This closes a robot's battery box and carries its control board; one is needed. The box is 31.8 × 63.8 mm. From its centre, and up from its back, the case's rim is at 25.6 mm and the outer face at 32 mm. Case screws (ST2.2) come from behind at (0, −28.1) and (−8, 28.1), through bosses that end at 5.4 mm. The board's front is at 24.6 mm, with screws at (−10, −21) and (10, 11). Through the face come a 5 × 7 mm button at (−2, −16), a 3 mm lamp at (−2, −23.5), a 7.4 mm dial at (5.5, −16), a 6 mm charging socket at (0, 2) and a 10.4 × 3.6 mm contact bar at (0, 20). A plug grips 4.8 mm studs at (±4, 12) with sockets of 4.76 mm. Elsewhere bricks should clip on, at 8 mm pitch.

Everything the user touches is on the board, so the board hangs from the lid and its controls line up with their openings whatever the case does. One lid with this many features suits PA12 powder printing: no tool, no draft, no supports.

Walls and roof are 1.2 mm, which leaves 6.2 mm between board and roof for the parts. Four posts of 4.4 mm with 1.7 mm pilot holes take the screws. The two that reach back to the case are 25.4 mm long, so each is tied to its end wall by a small rib.

Openings are 0.4 to 0.5 mm larger than the button, lamp, dial, socket and bar. The two studs under the plug and the seventeen for bricks have a 4.4 mm core and four ribs reaching 4.96 mm. Bricks have the same 4.76 mm sockets as the plug; the ribs crush to fit, since a plain printed stud would be loose or tight by chance. The seventeen stand along both ends and both sides, wherever a brick clears the controls. A brick reaches 3.9 mm from its stud's centre. So there is no stud at (−4, −28), where a brick would reach y = −24.1 and the lamp's edge is at −25, nor at (12, −12) and (12, −20), where it would reach x = 8.1 and the dial's edge is at 9.2.

CAD program (CadQuery, mm):

```python
"""Battery lid."""

import math
import cadquery as cq

M = 8.0                                   # one module: the pitch of holes and studs
LEAD_IN = 0.3                             # by how much a crush rib's radius narrows at its tip
STUD_H = 1.7
STUD_CORE, STUD_RIB, STUD_RIBS_D = 4.4, 1.0, 4.96    # a printed stud has four crush ribs, which take up its scatter
WALL, RUN = 1.2, 0.2                      # RUN: the play of a running fit
SCREW_PILOT = 1.7
POST_D = 4.4
BOARD_T = 1.6
CONTACT_BAR = (10.4, 3.6)
BOX_W, BOX_L, BOX_SEAM, BOX_TOP, BOX_FLOOR = 31.8, 63.8, 25.6, 32.0, 3.2
BOX_BUTTON, BOX_LAMP, BOX_OUTLET = (-2, -16), (-2, -23.5), (0, 16)
BOX_JACK = (0, 2)                         # so that a charger's plug of 11 passes beside the plug on the contact bar
BOX_DIAL = (5.5, -16)
DIAL_D = 7.4
BOX_BOARD_Z = 23.0
BOX_SCREWS, BOX_BOARD_SCREWS = [(0, -28.1), (-M, 28.1)], [(-10, -21), (10, 11)]


def level(z):
    return cq.Workplane("XY", origin=(0, 0, z))


def grid_points(nx, ny):
    return [(M * (i - (nx - 1) / 2), M * (j - (ny - 1) / 2)) for i in range(nx) for j in range(ny)]


def ribbed_studs(points, z):
    """Each rib ends in a cone that leads the plug or brick on."""
    r = STUD_RIB / 2
    rib = (
        cq.Workplane("XZ")
        .polyline([(0, 0), (r, 0), (r, STUD_H - r), (r - LEAD_IN, STUD_H), (0, STUD_H)])
        .close()
        .revolve(360, (0, 0, 0), (0, 1, 0))
        .val()
    )
    ribs = (
        cq.Workplane("XY")
        .polarArray(STUD_RIBS_D / 2 - r, 45, 360, 4)
        .eachpoint(lambda loc: rib.moved(loc))
    )
    stud = cq.Workplane("XY").circle(STUD_CORE / 2).extrude(STUD_H).union(ribs).val()
    return level(z).pushPoints(points).eachpoint(lambda loc: stud.moved(loc))


def outlet_opening(face):
    return (
        level(face - 1.5 * WALL)
        .rect(CONTACT_BAR[0] + 2 * RUN, CONTACT_BAR[1] + 2 * RUN)
        .extrude(2.5 * WALL)
        .edges("|Z")
        .fillet(0.6 + RUN)
    )


def make_battery_lid():
    roof, board = BOX_TOP - WALL, BOX_BOARD_Z + BOARD_T
    # Bricks go along both sides, but not beside the dial, and along both ends, but not beside the lamp.
    field = [(x, y) for x, y in grid_points(4, 8) if abs(x) > M and (x < 0 or y > -M) or abs(y) > 3 * M and (x, y) != (-M / 2, -3.5 * M)]
    outlet = [(BOX_OUTLET[0] + x, BOX_OUTLET[1] + y) for x, y in grid_points(2, 2) if y < 0]

    lid = level(BOX_SEAM).rect(BOX_W, BOX_L).extrude(BOX_TOP - BOX_SEAM)
    lid = lid.cut(level(BOX_SEAM).rect(BOX_W - 2 * WALL, BOX_L - 2 * WALL).extrude(roof - BOX_SEAM))
    lid = lid.union(ribbed_studs(field + outlet, BOX_TOP))

    for points, foot in ((BOX_SCREWS, BOX_FLOOR + 2.2), (BOX_BOARD_SCREWS, board)):
        lid = lid.union(level(foot).pushPoints(points).circle(POST_D / 2).extrude(roof - foot))
        lid = lid.cut(level(foot).pushPoints(points).circle(SCREW_PILOT / 2).extrude(min(M, roof - foot)))
    for x, y in BOX_SCREWS:
        lid = lid.union(
            level(BOX_SEAM).center(x, y + math.copysign(1.9, y)).rect(2.4, 1.8).extrude(roof - BOX_SEAM)
        )

    for centre, d in ((BOX_LAMP, 3.5), (BOX_DIAL, DIAL_D + 0.5), (BOX_JACK, 6.4)):
        lid = lid.cut(level(roof - 0.1).center(*centre).circle(d / 2).extrude(WALL + 0.2))
    lid = lid.cut(level(BOX_TOP).center(*BOX_BUTTON).box(5.4, 7.4, 3 * WALL))
    # The middle of the contact bar under a plug that sits there
    return lid.cut(outlet_opening(BOX_TOP).translate((BOX_OUTLET[0], BOX_OUTLET[1] + M / 2, 0)))


result = make_battery_lid()
```
